At the end of its outward stroke an air cylinder brakes itself. A ring in front of the piston enters a lip seal, and the air trapped behind the seal has to escape through the ring in a controlled way.

Datum: the piston's front face, open inside 9.1, z pointing away from the piston.
- Stem through the middle: 6.97 across. The rod's shoulder, 9.97 across, clamps the ring at z = 5.8 with about 3.3 kN; shocks add up to 2 kN.
- A rubber washer, 1.5 thick with a 10.6 hole, lies on the piston and must be kept there.
- The seal's lip is 11.7 across when free and suits a 12 mm boss. At the stop it stands at z = 2.2, and braking lasts 3 mm.
- Escape opening: about 0.4 mm² as the lip engages, about 0.05 at the stop.
- The recess that it enters is 12.5 wide.
- 10,000 a year, with no setting at assembly.

The escape opening must shrink by itself, so I cut it into the boss as three grooves that run out at different lengths. Each starts at the tip 0.25 below the 12 mm surface, with a round bottom of 2 mm diameter. They slope up over 1.5, 2.5 and 6 mm, the last cut short at 4. The lip passes the end of the first two, and only the long one is still open at the stop, 0.1 deep, with about 0.055 mm².

The boss is 12 across, with a cone to 11 over the last 0.8 so that the lip rides up without being cut. Next to the piston a neck of 10.4, 1.5 long, carries the washer, and the 12 mm step behind it keeps it on.

Aluminium 6061 is turned and grooved from bar on a stub. The neck bears on only 20 mm² of the piston: (3300 + 2000) / 20 = 265 MPa in a shock, near yield and to be tested.

CAD program (build123d, mm):

```python
"""Front cushion boss."""

from build123d import *

BORE = 20
LEAD = 0.3  # lead-in chamfer
STEM_D = 7
BOSS_D, BOSS_L = 12, 4.3  # from the washer's front face to the tip; 3 mm of it pass the seal's lip
BOSS_LEAD, BOSS_TIP_D = 0.8, 11
THROTTLE_D, THROTTLE_DEPTH, THROTTLE_L = 2, 0.25, 4
THROTTLE_RUNS = (1.5, 2.5, 6)  # the length in which each slopes up to the surface; the last is cut short
FRONT_BUMPER_T = 1.5
BOSS_NECK_D = 10.4
FRONT_BOSS_L = FRONT_BUMPER_T + BOSS_L
THROTTLES = [(90 + k * 360 / len(THROTTLE_RUNS), run) for k, run in enumerate(THROTTLE_RUNS)]


def section(points):
    """A half section (radius, height) to revolve about Z."""
    with BuildSketch(Plane.XZ, mode=Mode.PRIVATE) as sketch:
        with BuildLine():
            Polyline(*points, close=True)
        make_face()
    return sketch.sketch


def band(inner_d, outer_d, start, width):
    """The section of a ring or groove."""
    return section([(inner_d / 2, start), (outer_d / 2, start), (outer_d / 2, start + width), (inner_d / 2, start + width)])


def rims(part, z, *diameters):
    """The round edges of these diameters at height z."""
    level = part.edges().filter_by(GeomType.CIRCLE).filter_by_position(Axis.Z, z - 0.001, z + 0.001)
    return [edge for edge in level if any(abs(2 * edge.radius - d) < 0.001 for d in diameters)]


def boss_outline(base, tip):
    """A cushion boss between these heights, with its lead-in cone."""
    return [(BOSS_D / 2, base), (BOSS_D / 2, tip - BOSS_LEAD), (BOSS_TIP_D / 2, tip)]


def throttle_ends(tip, run):
    """Radius and height of a throttle groove's centre line at the boss's tip and at the groove's end."""
    start, length = (BOSS_D + THROTTLE_D) / 2 - THROTTLE_DEPTH, min(run, THROTTLE_L)
    return (start, tip), (start + THROTTLE_DEPTH * length / run, tip - length)


def throttle_grooves(tip):
    with BuildPart(mode=Mode.PRIVATE) as grooves:
        for angle, run in THROTTLES:
            for radius, height in throttle_ends(tip, run):
                with BuildSketch(Plane.XY.offset(height)):
                    with PolarLocations(radius, 1, angle):
                        Circle(THROTTLE_D / 2)
            loft(ruled=True)
    return grooves.part


with BuildPart() as boss:
    revolve(section([(0, 0), *boss_outline(0, FRONT_BOSS_L), (0, FRONT_BOSS_L)]), Axis.Z)
    revolve(band(BOSS_NECK_D, BORE, 0, FRONT_BUMPER_T), Axis.Z, mode=Mode.SUBTRACT)
    Hole(STEM_D / 2)
    chamfer(rims(boss, FRONT_BOSS_L, STEM_D), LEAD)
    add(throttle_grooves(FRONT_BOSS_L), mode=Mode.SUBTRACT)

result = boss.part
```
